Job: the last bone of the little finger in a prosthetic hand, 100 a year. Origin on its hinge axis, x toward the fingertip, y toward the palm.

It swings in a fork with a 5.2 mm gap, on a 2.2 mm pin. A flat rod, 1.5 mm thick with a 2.1 mm eye radius, bends it by pulling toward the knuckle on a 2.2 mm pin at x 3.05, y 6.85, in the mid-plane. The pull reaches 840 N when this finger takes the whole drive.

A tension spring, 2.2 mm across, lies along the back. It hooks on a 1 mm pin at x 24.4, y -1.8, and comes from a pin on the inner link, 5.5 mm from the hinge on the back of the finger. A soft fingertip slips over the link and is held by a 1.5 mm pin at x 11.4, y 1.4. Expect sweat.

Three points shape this link: hinge, rod pin and tip. I draw a belt round them, with radii of 3.4, 2.2 and 2.3 mm, which gives a wedge that is deep where the rod pulls. It is milled from 7075 plate, 5 mm thick for 0.1 mm of play on each side of the fork, and left bright; how it stands sweat is to be tested.

The rod runs in a 1.7 mm saw slit that ends at x 9.6. That leaves two cheeks of 1.65 mm. Beside the rod pin they offer (4.4 - 2.18) × 3.3 = 7.3 mm², so 840 N gives 115 MPa, well below the alloy's yield near 500.

A 2.6 mm groove along the back takes the spring, and the tip is slit right through from x 23 so that the hook reaches its pin. Between the two slits a solid core ties the cheeks together. The rod's pin is pressed in; the hinge hole is reamed 0.03 mm over its pin.

The model, in OpenSCAD:

```openscad
// Little outer link.

$fn = 96;

PRESS = 0.02;  // a pressed pin or bush is this much larger than its hole
RUN = 0.03;  // a pin runs in a hole reamed this much over
LEVER = [7.5, 66];  // the rod's pin on the outer link: radius, angle
PIN_D = 2.2;
SPRING_PIN_D = 1;
OUTER_T = 5;
OUTER_HEEL_R = 3.4;
OUTER_TIP = [24, -1.1];
OUTER_TIP_R = 2.3;
TIP_PIN = [24.4, -1.8];
ROD_SLOT = 1.7;
SPRING_SLOT = 2.6;
TIP_HOLE_D = 1.5;
TIP_HOLE_AT = [11.4, 1.4];  // pins the soft fingertip
ROD_SLOT_FLOOR = 9.6;
SPRING_SLOT_FLOOR = -0.5;
TIP_SLOT_FLOOR = 23;

eps = 0.01;

function polar(r, angle) = r * [cos(angle), sin(angle)];

module disc(r, centre = [0, 0]) {
    translate(centre) circle(r);
}

// A slot between two corners, centred on the link's thickness.
module slot(width, from, to) {
    translate([from[0], from[1], -width / 2])
        cube([to[0] - from[0], to[1] - from[1], width]);
}

module drill(d, centre = [0, 0]) {
    translate(centre)
        cylinder(d = d, h = OUTER_T + 2 * eps, center = true);
}

pin = polar(LEVER[0], LEVER[1]);

difference() {
    linear_extrude(OUTER_T, center = true)
        hull() {
            disc(OUTER_HEEL_R);
            disc(OUTER_TIP_R, OUTER_TIP);
            disc(2.2, pin);
        }
    slot(ROD_SLOT, [-10, -10], [ROD_SLOT_FLOOR, 15]);
    slot(SPRING_SLOT, [-10, -10], [40, SPRING_SLOT_FLOOR]);
    slot(SPRING_SLOT, [TIP_SLOT_FLOOR, -10], [40, 10]);
    drill(PIN_D + RUN);
    drill(PIN_D - PRESS, pin);
    drill(SPRING_PIN_D, TIP_PIN);
    drill(TIP_HOLE_D, TIP_HOLE_AT);
}
```
